Behind the nose of a robotic mower sit a depth sensor and a fisheye camera. They need a window that hides them and lets them see.

Datum: x from the centre, y forward, z up.

- Lenses at x = -44, -16 and 23, z = 243, with their fronts at y = 475.5. A rubber boot presses on the inside of the pane.
- Below: a ledge at z = 214, on which the pane's outer face stands at y = 486.
- Above: the roof's underside, z = 266 at y = 479.5, rising rearward by 0.083 per mm. Two pegs, 3 mm across and 6.5 mm long, hang from it at x = ±45, y = 471.
- Beside it: trim panels end at x = ±85.2.
- No visible screws. Stones, sun and hose water.
- 60,000 a year.

Polycarbonate is the choice, since it takes a stone without shattering. It has to be a UV-stabilised grade, since plain polycarbonate yellows and turns brittle in the sun. A smoked grade hides the sensors from people, and its transmission has to be confirmed on samples, both at the depth sensor's wavelength and in visible light for the camera. Injection moulding gives the optical faces straight from polished steel.

The section is an angle 2.5 mm thick. The pane leans back about 7° from the ledge up to the roof, with roughly 4 mm between the lenses and its inner face for the boot. At the top it turns rearward into a flange some 24 mm deep, lying 0.3 mm under the roof. The inner corner between pane and flange has a radius of 1.25 mm, half the wall, since polycarbonate struck by a stone can crack from a sharp notch.

Two 3.5 mm holes in the flange take the roof's 3 mm pegs, so the roof locates the window and no screw shows. The foot has to be glued to the ledge, since the boot pushes the pane forward and the pegs fit loosely.

The part is 170 mm wide at its foot, which leaves 0.2 mm to the trim on each side, and it narrows slightly upward for draft.

CAD program (FreeCAD, mm):

```python
"""Sensor window."""

import math

import FreeCAD as App
import Part
from FreeCAD import Vector

WALL = 3.0  # housings
RIB_DRAFT = math.tan(math.radians(0.6))
# The body's rear station, on the centre line: the roof's edge, the set-back and the shell's top point
EDGE, BACK, TOP = Vector(0, 481, 0), 4, Vector(0, 490, 222)
ROOF_WIDEST = 395
LEDGE_DROP = 8
LEDGE_SCALE = 0.72
WINDOW_HALF = 85
WINDOW_PEG = (45, 471)
ROOF_TOP, ROOF_CREST, ROOF_BEND, ROOF_SLOPE = 309, -115, 110, 0.083
TRAY_WALL = 2.5
TRAY_CORNER = TRAY_WALL / 2  # radius inside, where pane and flange meet


def oblong(x, y, wide, long, z=0.0, inset=0.0):
    """A closed rectangular wire at a height, moved inward by inset."""
    a, b = wide / 2 - inset, long / 2 - inset
    corners = [(x + a, y - b), (x + a, y + b), (x - a, y + b), (x - a, y - b)]
    points = [Vector(px, py, z) for px, py in corners]
    return Part.makePolygon(points + points[:1])


def roof_z(y):
    """Height of the roof's top face on the centre line."""
    bent = min(max(y - ROOF_CREST, 0), ROOF_BEND - ROOF_CREST)
    return ROOF_TOP - ROOF_SLOPE * (bent ** 2 / (2 * (ROOF_BEND - ROOF_CREST)) + max(y - ROOF_BEND, 0))


def inward(a, b):
    """Unit normal from the outer face between two profile points into the tray."""
    return Vector(-1, 0, 0).cross(b - a).normalize()


# Outer face: the pane under the roof, then the flange down to the shell
brow_y = EDGE.y - 1.5
ledge_y = ROOF_WIDEST + (brow_y - ROOF_WIDEST) * LEDGE_SCALE
ledge, brow = [Vector(0, y, roof_z(y) - WALL - 0.3) for y in (ledge_y, brow_y)]
foot = TOP - Vector(0, BACK, LEDGE_DROP - 0.4)

# Inner face, moved inward by the wall
pane, flange = inward(ledge, brow), inward(brow, foot)
inner_ledge = ledge + pane * TRAY_WALL
inner_brow = brow + (pane + flange) * (TRAY_WALL / (1 + pane.dot(flange)))
inner_foot = foot + flange * TRAY_WALL
foot.z -= 0.3
inner_foot.z = foot.z

profile = Part.makePolygon([ledge, brow, foot, inner_foot, inner_brow, inner_ledge, ledge])
profile.translate(Vector(-WINDOW_HALF - 1, 0, 0))
window = Part.Face(profile).extrude(Vector(2 * WINDOW_HALF + 2, 0, 0))
corner = [e for e in window.Edges if (e.CenterOfMass - inner_brow).Length < 0.01]
window = window.makeFillet(TRAY_CORNER, corner)

# Drafted ends
bounds = Part.makeLoft([
    oblong(0, 470, 2 * WINDOW_HALF, 60, 210),
    oblong(0, 470, 2 * WINDOW_HALF, 60, 275, (275 - 210) * RIB_DRAFT),
], True, True)
window = window.common(bounds)

for side in (1, -1):
    peg = Vector(side * WINDOW_PEG[0], WINDOW_PEG[1], roof_z(WINDOW_PEG[1]))
    window = window.cut(Part.makeCylinder(1.75, 12, peg, Vector(0, 0, -1)))

result = window
Part.show(result)
```
